This leaf joins a 4 kg plastic hood to one of its two hinge posts.
- Pin: a shoulder screw with an 8 mm shoulder and an M6 thread 11 mm long. It comes through the post, and its shoulder seats on this part. A thin M6 nut, 3 mm high, locks it from behind.
- Hood: the inner face of its nose is parallel to the pin and 32 mm ahead of the pin's axis. Two M6 x 12 screws come through the 3 mm plastic and a 1.6 mm washer, 28 and 52 mm from the face on which the pin seats.
- Load: about 25 N at the pin with the hood open, plus rough handling.
- There is little room for a spanner behind the nose.
- Outdoors. 400 a year, the same piece for left and right.

Nobody can easily hold nuts behind the nose, so the leaf itself has to be the nut. That sets its thickness: 6 mm gives an M6 screw a full diameter of thread, far more than 25 N needs. The 12 mm screws pass plastic and washer and still fill it. The pin's thread also passes through and leaves 5 mm for its lock nut.

It is an angle of S235, laser-cut, folded once with an 8 mm inside radius, and tapped. The long leg is 64 mm and lies flat against the nose, 36 mm wide, which spreads the pull on the plastic. The short leg reaches back to the pin and ends 14 mm behind it, with rounded corners. The shape is symmetrical about the pin's plane, so one piece serves both sides. Threads and seat are masked when it is painted.

CAD program (CadQuery, mm):

```python
"""Hinge leaf. The pin is the z axis; the long leg lies against the inside of the hood's nose."""

import cadquery as cq

COVER_T = 3
HINGE_REACH = 35
LEAF_T = 6
LEAF_SCREWS = (28, 52)

nose = COVER_T - HINGE_REACH
top = LEAF_SCREWS[1] + 12
bend = LEAF_T + (LEAF_T + 2)  # outer radius of the fold

leaf = (
    cq.Workplane("XZ")
    .moveTo(nose, top)
    .lineTo(nose, bend)
    .tangentArcPoint((nose + bend, 0), relative=False)
    .lineTo(14, 0)
    .lineTo(14, LEAF_T)
    .lineTo(nose + bend, LEAF_T)
    .tangentArcPoint((nose + LEAF_T, bend), relative=False)
    .lineTo(nose + LEAF_T, top)
    .close()
    .extrude(18, both=True)
    .edges("|Z and >X")
    .fillet(12)
)

pin_hole = cq.Workplane("XY").circle(6 / 2).extrude(LEAF_T)
screw_holes = (
    cq.Workplane("YZ", origin=(nose, 0, 0))
    .pushPoints([(0, z) for z in LEAF_SCREWS])
    .circle(6 / 2)
    .extrude(LEAF_T)
)

result = leaf.cut(pin_hole).cut(screw_holes)
```
